Dust must stay out of the joint between a motor's rear cap and its encoder cover. The motor needn't be watertight. All sizes are centred on the motor's axis.

- Rear cap: flat face, with an M3 hole for a cover screw beside each diagonal; across the diagonals these holes begin 27.5 mm from the axis
- Cover: rim round an octagonal opening 51.9 mm across flats, broken at the top by a lead's notch 15.2 mm wide, whose middle lies 5 mm to one side of the axis
- Hard stops hold the two faces 0.8 mm apart; across the four diagonals these stops begin 27.7 mm from the axis
- A cable block sits on a plane 27.8 mm above the axis, across the joint; nothing may stand out there
- The encoder's board is an octagon 48 mm across flats
- Laid in by hand, without glue
- Up to 85 °C, with traces of machine oil
- 20,000 a year

Oil and 85 °C suit nitrile rubber, and a flat ring can be cut from sheet with a simple rule die.

The sheet is 1 mm thick. The stops close it to 0.8 mm, a squeeze of one fifth, whatever the screws' torque.

Outside, the ring ends at 27.3 mm on the flats, the same as on the diagonals and 0.5 mm short of the cable block's plane. A ring flush with that plane would be so only until it is squeezed. Rubber keeps its volume: closed from 1 to 0.8 mm, its 1.85 mm under the rim would widen by a quarter, or 0.46 mm, and about half of that, 0.2 mm, would stand out past the plane. The 1.35 mm under the rim here widens by 0.34 mm, and even if all of that went outward, the ring would end at 27.64 mm.

Across the diagonals it measures 54.6 mm, which keeps a centred ring 0.4 mm inside the stops. Nothing on the rear cap's flat face centres it, and a ring laid further off would be trapped under a stop. The four screw holes begin 0.2 mm outside it, but are no sure mark: going round, all lie on the same side of their diagonals, and a ring twisted 2.3° the other way leaves them uncovered and still comes under the stops. So the ring must be laid inside a template that is pegged into two of the screw holes and then lifted off. An octagonal opening 54.8 mm across flats keeps the ring within 27.4 mm of the axis across the diagonals, clear of the holes and the stops.

The inner octagon is 48.4 mm across flats. It clears the encoder's board by 0.2 mm and reaches 1.75 mm inside the cover's opening, so a ring laid slightly off centre still covers the rim. The contact is 1.35 mm wide, on the flats and on the diagonals; across the lead's notch there is none.

The model, in FreeCAD:

```python
"""Gasket."""

import math
import FreeCAD as App
import Part
from FreeCAD import Vector

ROOM_R = 2
GASKET_T = 1
GASKET_AF, GASKET_CORNERS = 48.4, 54.6  # inside, and outside across the corners, where the screws pass it by
SEAT_Y = 27.8  # machined top of rear cap and encoder cover
SEAT_GAP = 0.5  # from the gasket to the plane of that top; it widens when it is squeezed


def turned(point, angle):
    """A point of the plane turned about the origin; a corner radius after it is kept."""
    c, s = math.cos(math.radians(angle)), math.sin(math.radians(angle))
    return (point[0] * c - point[1] * s, point[0] * s + point[1] * c, *point[2:])


def outline(corners):
    """A face from corners (x, y, radius)."""
    points = [Vector(x, y, 0) for x, y, radius in corners]
    arcs = []
    for i, corner in enumerate(points):
        radius = corners[i][2]
        a = (points[i - 1] - corner).normalize()
        b = (points[(i + 1) % len(points)] - corner).normalize()
        half = a.getAngle(b) / 2
        start = corner + a * (radius / math.tan(half))
        end = corner + b * (radius / math.tan(half))
        middle = corner + (a + b).normalize() * (radius / math.sin(half) - radius)
        arcs.append((start, middle, end))
    edges = []
    for i, (start, middle, end) in enumerate(arcs):
        edges.append(Part.LineSegment(arcs[i - 1][2], start).toShape())
        edges.append(Part.Arc(start, middle, end).toShape())
    return Part.Face(Part.Wire(edges))


def octagon(across, radius):
    return [turned((across / 2, across / 2 * math.tan(math.pi / 8), radius), 45 * k) for k in range(8)]


def gasket_corners():
    """Short of the cable block's seat, and inside the cover's screws."""
    flat = SEAT_Y - SEAT_GAP
    half = GASKET_CORNERS / math.sqrt(2) - flat
    return [turned((flat, y, ROOM_R), 90 * k) for k in range(4) for y in (-half, half)]


up = Vector(0, 0, GASKET_T)
gasket = outline(gasket_corners()).extrude(up)
gasket = gasket.cut(outline(octagon(GASKET_AF, ROOM_R)).extrude(up))

result = gasket
Part.show(result)
```
